Four small brackets hold the dust skirt on a grinder's sheet-steel drum. Each is fixed from outside by two M6x16 screws, and this part gives those screws their thread.

The drum's inner radius is 332 mm and its wall is 3 mm thick, with two 6.6 mm holes for each bracket, 42 mm apart round the drum. The bracket's foot is 4 mm thick. Once the grinding disc is on, nobody can reach inside the drum, yet the brackets have to be adjusted and changed on site.

Abrasive dust streams past inside, so keep it low and leave no screw ends standing out. Skirt and clamping band weigh about 5 kg, shared by the four brackets, and the head vibrates all day. Yearly need is 600.

A loose nut would need a spanner inside the drum, and 3 mm of wall holds too few threads. A small threaded block welded to the inside solves both.

It is 58 mm long, 12 mm wide and 10 mm deep, with two M6 through-threads 42 mm apart. After 4 mm of bracket, 3 mm of wall and 0.7 mm lost to the drum's curve, the 16 mm screw has 8.3 mm left. That is 1.4 diameters of thread, and it ends 1 mm inside the block, out of the dust.

The face toward the drum is cut to a 332 mm radius, so it lies on the wall without a gap. Laser cutting from 12 mm S235 plate gives this curve directly. The threads are drilled in a jig, so that every block fits every drum.

CAD program (CadQuery, mm):

```python
"""Nut block."""

import cadquery as cq

M6 = 6
DRUM_R = 335
DRUM_T = 3
ADJUSTER = (58, 68, 40)
ADJUSTER_TAB = 26
NUT_BLOCK = (58, 10, 12)  # inside the drum, for an adjuster's two screws

ADJUSTER_SCREW_Y = (ADJUSTER[1] - ADJUSTER_TAB) / 2

length, depth, thickness = NUT_BLOCK

drum_inside = (
    cq.Workplane("XY")
    .center(depth + DRUM_T - DRUM_R, 0)
    .circle(DRUM_R - DRUM_T)
    .extrude(thickness)
)
screw_holes = (
    cq.Workplane("YZ")
    .pushPoints([(s * ADJUSTER_SCREW_Y, thickness / 2) for s in (1, -1)])
    .circle(M6 / 2)
    .extrude(depth)
)

result = (
    cq.Workplane("XY")
    .box(2 * depth, length, thickness, centered=(False, True, False))
    .intersect(drum_inside)
    .cut(screw_holes)
)
```
